Five of these tie together the two side beams of a laser cutter's welded bed, whose inner faces are 1800 mm apart, and carry its cutting table; 1500 are needed a year. Measured from the centre of the upper face, the ends of 6 mm comb plates meet on the centre line at 300 and 855 mm to each side, and spark guards are held at 878 mm to each side, 25 mm before and behind the line, while at two stations a sheet deck is also held at 0 and 700 mm to each side, 13 mm off the line. The worst-placed member carries 3.6 kN of sheet, slats and combs, about 40 % of it at each 300 mm point, amid hot slugs and dust.

The member has to be a wide, flat seat that can be welded at both ends. I saw it 1800 mm long from 120 x 80 x 8 mm S235 tube, laid flat, so that two comb ends meeting on the centre line each get almost 48 mm of bearing on the 96 mm flat between the rounded corners.

Taken as simply supported, the inner loads give 1440 N x 600 mm = 864 N m. The section modulus is about 67,000 mm³, so the stress is only 13 MPa and the sag about 0.5 mm; the welded ends reduce both.

The 8 mm wall takes M5 threads directly, without nuts inside a closed tube. All seven holes, three for the deck and four for the guards, are in every piece. One drilling jig then serves all five stations, turned half round where the deck lies on the other side. The holes are drilled and tapped after the bed is welded: the 5.5 mm holes in guards and deck leave an M5 screw 0.25 mm each way, and welding can move the members more than that.

The model, in build123d:

```python
"""Upper cross member. The origin is the tube's centre, 40 mm below the centre of its upper face."""

import math
from dataclasses import dataclass, replace
from build123d import *

T = 1.5
T2 = 2
BED_X = 1050
BED_Z0 = 125
BED_Z1 = 525
SIDE_TUBE = (150, BED_Z1 - BED_Z0, 14, 21)  # width, height, wall, corner
BED_IN = BED_X - SIDE_TUBE[0]
TABLE_Y, BAY = 640, 1180
STATIONS = [60] + [TABLE_Y + i * BAY for i in range(4)]
BAYS = [y + BAY / 2 for y in STATIONS[1:4]]
CROSS_TUBE, CROSS_Z = (120, 80, 8, 12), (185, 465)
FLOOR_Z, JOIST_Z = (z + CROSS_TUBE[1] / 2 for z in CROSS_Z)
GUARD_X = 896
DECK_T = T2  # thickness of the sheet deck
X, Y, Z = Vector(1, 0, 0), Vector(0, 1, 0), Vector(0, 0, 1)
CUT = Mode.SUBTRACT
SIDES = (-1, 1)


def facing(point, way):
    return Location(Plane(point, z_dir=way))


def shape(outline):
    """A sketch through corners (u, v) or (u, v, radius)."""
    with BuildSketch() as s:
        with BuildLine():
            Polyline(*[p[:2] for p in outline], close=True)
        make_face()
        for u, v, r in [p for p in outline if len(p) == 3 and p[2]]:
            fillet(s.vertices().sort_by(lambda q: math.dist((q.X, q.Y), (u, v)))[0], r)
    return s.sketch


def oblong(u0, u1, v0, v1, r=0):
    return [(u0, v0, r), (u1, v0, r), (u1, v1, r), (u0, v1, r)]


def centred(w, h, r=0, u=0, v=0):
    return oblong(u - w / 2, u + w / 2, v - h / 2, v + h / 2, r)


def prism(axis, a, b, *outlines, mode=Mode.ADD):
    """Outlines extruded from a to b; they lie in (y, z) for X, (x, z) for Y and (x, y) for Z."""
    plane, way = {"X": (Plane.YZ, X), "Y": (Plane.XZ, Y), "Z": (Plane.XY, Z)}[axis]
    faces = [(Pos(way * min(a, b)) * (plane * shape(o))).face() for o in outlines]
    extrude(faces, amount=abs(b - a), dir=way, mode=mode)


def tube(axis, a, b, section, u=0, v=0):
    w, h, wall, r = section
    prism(axis, a, b, centred(w, h, r, u, v))
    prism(axis, a, b, centred(w - 2 * wall, h - 2 * wall, r - wall, u, v), mode=CUT)


def row(count, pitch, middle=0):
    return [middle + (i - (count - 1) / 2) * pitch for i in range(count)]


def grid(xs, ys, zs):
    xs, ys, zs = (v if isinstance(v, (list, tuple)) else [v] for v in (xs, ys, zs))
    return [(x, y, z) for x in xs for y in ys for z in zs]


def on(frames, places):
    return [f * p for f in frames for p in places]


def turned(x, y, z):
    """A place on the left of the bed, or turned half round on the right."""
    return Pos(x, y, z) * Rot(0, 0, 180 * (x < 0))


BUTTON = "ISO7380"
TAPPING = "TAPPING"
PILOT = 3.3


@dataclass
class Screws:
    """Like screws: where the heads bear, the thickness that they clamp, and how deep the heads are sunk."""
    kind: str
    d: float
    length: float
    grip: float
    places: list
    sink: float = 0

    def on(self, frames):
        return replace(self, places=on(frames, self.places))

    def seen_from(self, frame):
        return self.on([frame.inverse()])

    def mirrored(self):
        flip = lambda v: Vector(-v.X, v.Y, v.Z)
        return replace(self, places=[facing(flip(p.position), flip(p.z_axis.direction)) for p in self.places] + self.places)

    def __add__(self, other):
        return replace(self, places=self.places + other.places)


def screws(kind, d, length, grip, out, points, sink=0):
    return Screws(kind, d, length, grip, [facing(p, out) for p in points], sink)


def bores(group, d, top, depth):
    with Locations(*[p * Pos(0, 0, top) for p in group.places]):
        Cylinder(d / 2, depth, align=(Align.CENTER, Align.CENTER, Align.MAX), mode=CUT)


def tapped(*groups, depth=None):
    for g in groups:
        bores(g, PILOT if g.kind == TAPPING else g.d, -g.grip, depth or g.length - g.grip + 2.5)


LOWER_CROSS, UPPER_CROSS = ([Pos(0, y, z) * Rot(0, 0, 180 * (y < TABLE_Y)) for y in STATIONS] for z in CROSS_Z)
GUARDS = [turned(s * GUARD_X, y, JOIST_Z) for s in SIDES for y in BAYS]
GUARD_SCREWS = screws(BUTTON, 5, 10, T, Z, grid(-18, row(2, BAY - 50), T))
DECK_SCREWS = screws(BUTTON, 5, 10, DECK_T, Z, grid(row(3, 700), (STATIONS[0] + 13, TABLE_Y - 13), JOIST_Z + DECK_T))

with BuildPart() as p:
    tube("X", -BED_IN, BED_IN, CROSS_TUBE)
    tapped(DECK_SCREWS.seen_from(UPPER_CROSS[0]), GUARD_SCREWS.on(GUARDS).seen_from(UPPER_CROSS[2]), depth=CROSS_TUBE[2])

result = p.part
```
